Inside a robot's tubular outer arm, five motor and brake leads, 12.7 mm when bundled, must get past moving belts along one side wall. Design what keeps them apart.

Datum: idler axis and the arm's underside. The floor's inner face is at 8 mm, the ceiling's at 60 mm, and the side wall about 54 mm from the centreline. The ceiling is 8 mm thick and can be drilled, but it is open over the belt: from 2 mm forward of the idler on, to 40 mm each side of the centreline, and to 46.5 mm on the leads' side where they go up, 19 to 51 mm forward.

The idler's wheel is 102 mm across and ends at 24 mm height. Above it a belt runs between 26.5 and 46.5 mm, from a 31 mm pinion to a 94 mm pulley 187.3 mm forward. Two of the leads turn down through the floor 93 mm forward of the idler; the rest go up to a motor and a brake. The bundle needs a clamp with an M4 screw where it enters, behind the idler. 150 a year, dry.

The leads need a wall toward the belt and a floor over the wheel, which is a bent trough: 1.9 mm DC01 sheet, laser cut and zinc plated.

It is 168 mm long and set at 7.5° to the arm, close to the belt's own slant of 9.8°. So it clears the belt by about 8 mm at the pinion and 3 mm at its front end. The floor lies at 28 mm, 4 mm above the wheel. It widens from 17 to 35 mm toward the rear, as the fence draws away from the arm's wall.

At the front the floor stops and the fence goes on as a 26 mm apron, reaching down to 25 mm. Two leads go down behind it. A small relief parts the apron from the floor's bend.

Two ears fold over at the top and are tapped M3, for countersunk screws through the ceiling. A clinch nut at the wide end takes the clamp's screw.

The part in CadQuery (millimetres):

```python
"""Belt guard.

Origin: the fence's front end, on its belt side, at the floor's underside. In the arm this point lies 107.3 mm forward
of the idler axis, 39.5 mm from the centreline and 28 mm above the arm's underside. x runs to the rear along the fence,
turned 7.5 degrees toward the centreline; y points to the arm's side wall, z up.
"""

import cadquery as cq

CLINCH_SHANK = 5.4
BRACKET_T = 1.9
GUARD_LENGTH, GUARD_H, GUARD_APRON, GUARD_DROP = 168, 32, 26, 3  # the two leads that leave through the arm's floor go down behind the apron
GUARD_FLOOR = (17, 35)  # its width at each end
GUARD_EARS, GUARD_EAR, GUARD_EAR_END = [(40, 11), (111, 20)], 14, 4
GUARD_CLAMP_AT = (160, 27)


def folded(x, length, points, bends):
    """A bent sheet, from x along the fence. Each bend names the point at its inner corner and the one at its outer."""
    sheet = cq.Workplane("YZ", origin=(x, 0, 0)).polyline(points).close().extrude(length)
    for inner, outer in bends:
        for corner, radius in ((points[inner], BRACKET_T), (points[outer], 2 * BRACKET_T)):
            nearest = cq.selectors.NearestToPointSelector((x + length / 2, *corner))
            sheet = sheet.edges("|X").edges(nearest).fillet(radius)
    return sheet


GUARD_FLOOR_X = GUARD_APRON + 2


def guard_floor():
    """Its edge follows the arm's wall."""
    return (
        cq.Workplane("XY")
        .polyline([(GUARD_FLOOR_X, 0), (GUARD_LENGTH, 0), (GUARD_LENGTH, GUARD_FLOOR[1]), (GUARD_FLOOR_X, GUARD_FLOOR[0])])
        .close()
        .extrude(GUARD_H)
        .edges("|Z and (not <Y)")
        .fillet(BRACKET_T)
    )


def guard_fence():
    """The wall toward the belts, above the floor's bend; a relief parts the apron from that bend."""
    t, top = BRACKET_T, GUARD_H - 3 * BRACKET_T
    relief = cq.selectors.BoxSelector((GUARD_APRON - 0.1, -1, 3 * t - 0.1), (GUARD_FLOOR_X + 0.1, t + 1, 3 * t + 0.1))
    return (
        cq.Workplane("XZ")
        .polyline([(0, -GUARD_DROP), (GUARD_APRON, -GUARD_DROP), (GUARD_APRON, 3 * t), (GUARD_FLOOR_X, 3 * t), (GUARD_FLOOR_X, 2 * t), (GUARD_LENGTH, 2 * t),
                   (GUARD_LENGTH, top), (0, top)])
        .close()
        .extrude(-t)
        .edges("|Y and (<Z or >Z)")
        .fillet(t)
        .edges("|Y")
        .edges(relief)
        .fillet(t / 2)
    )


t, h = BRACKET_T, GUARD_H
trough = folded(GUARD_FLOOR_X, GUARD_LENGTH - GUARD_FLOOR_X,
                [(0, 0), (GUARD_FLOOR[1], 0), (GUARD_FLOOR[1], t), (t, t), (t, h / 2), (0, h / 2)], [(3, 0)])
guard = trough.intersect(guard_floor()).union(guard_fence())
for x, y in GUARD_EARS:
    ear = folded(x - GUARD_EAR / 2, GUARD_EAR,
                 [(0, h / 2), (t, h / 2), (t, h - t), (y + GUARD_EAR_END, h - t), (y + GUARD_EAR_END, h), (0, h)], [(2, 5)])
    guard = guard.union(ear)

ear_holes = cq.Workplane("XY", origin=(0, 0, h)).pushPoints(GUARD_EARS).circle(3 / 2).extrude(-t)
clamp_hole = cq.Workplane("XY").center(*GUARD_CLAMP_AT).circle(CLINCH_SHANK / 2).extrude(t)

result = guard.cut(ear_holes).cut(clamp_hole)
```
